A compressor's suction lifts this disc off its seat; at a stop it must shut and keep air and oil from blowing back through the filter.

- 800 a year, one per machine.
- Datum: the seat's face, distances into the valve. The axis is horizontal.
- Seat: a 32 mm mouth in a room of 50 mm bore.
- Sealing face: a flat rubber ring, 26 x 38 x 2 mm, to be replaceable without glue.
- Behind the disc stands a brass piston rod, 16 mm outside with an 8 mm bore. Its end, at 15 mm, stops the disc after 10 mm of lift.
- In that bore a 7 mm spring starts at 32 mm when the disc is shut. It pushes with 1.7 N, and 3.3 N when open.
- Flow 700 l/min.
- Back pressure up to 14 bar; the piston may add 1.4 kN.
- Oil mist, dust that passes the filter.

Suction has to open it easily, so the disc is light: 7.2 cm³ of aluminium weigh 19 g. Against the 1.7 N spring it lifts at 1.7/804 mm² = 0.002 MPa, some 20 mbar.

The rubber ring is buttoned over a 28 mm nose and sits on a 26 mm neck, so it needs no glue. The nose clears the mouth by 2 mm all round. A 39 mm rim, 3 mm thick, backs the ring to its edge, where it overlaps the seat by 3 mm. Rubber and rim together are 5 mm thick, which leaves the 10 mm of lift before the piston rod.

Round the rim 5.5 mm stay free, or 769 mm², close to the mouth's 804 mm².

The stem is 7.85 mm thick and 27 mm long. Even with the disc shut and the piston back, 17 mm of it are guided. Its 0.15 mm of play lets the rubber settle flat on the seat.

It is turned stem first, then held by the stem for neck and nose, which keeps them true to it.

The model, in FreeCAD:

```python
"""Inlet disc. Checks the backflow at a stop with its rubber face, which is buttoned over the nose. z runs into the valve from the middle of its body, so the seat's face lies at z = -28."""

import FreeCAD as App
import Part
from FreeCAD import Vector

VALVE_SEAT = -28
STEM_D = 8
DISC_T = 5
DISC_SPRING_Z = 4
STEM_PLAY = 0.15
DISC_SEAL = (26, 38, 2)
DISC_NOSE = (28, 2)


def turned(profile):
    """A closed profile of (radius, z), turned about z."""
    points = [Vector(r, 0, z) for r, z in profile]
    face = Part.Face(Part.makePolygon(points + points[:1]))
    return face.revolve(Vector(0, 0, 0), Vector(0, 0, 1), 360)


def stepped(z, *steps, edge=0.5):
    """A round from z upward through steps of (diameter, end), its outer edges broken."""
    radii, profile = [0, *(d / 2 for d, _ in steps), 0], [(0, z)]
    for before, r, after, (_, end) in zip(radii, radii[1:], radii[2:], steps):
        profile += [(r - edge, z), (r, z + edge)] if 0 < edge < r - before else [(r, z)]
        profile += [(r, end - edge), (r - edge, end)] if 0 < edge < r - after else [(r, end)]
        z = end
    return turned([*profile, (0, z)])


(neck, rim, t), (nose, length) = DISC_SEAL, DISC_NOSE
result = stepped(
    VALVE_SEAT - length,
    (nose, VALVE_SEAT),
    (neck, VALVE_SEAT + t),
    (rim + 1, VALVE_SEAT + DISC_T),
    (STEM_D - STEM_PLAY, DISC_SPRING_Z),
    edge=0.3,
)
Part.show(result)
```
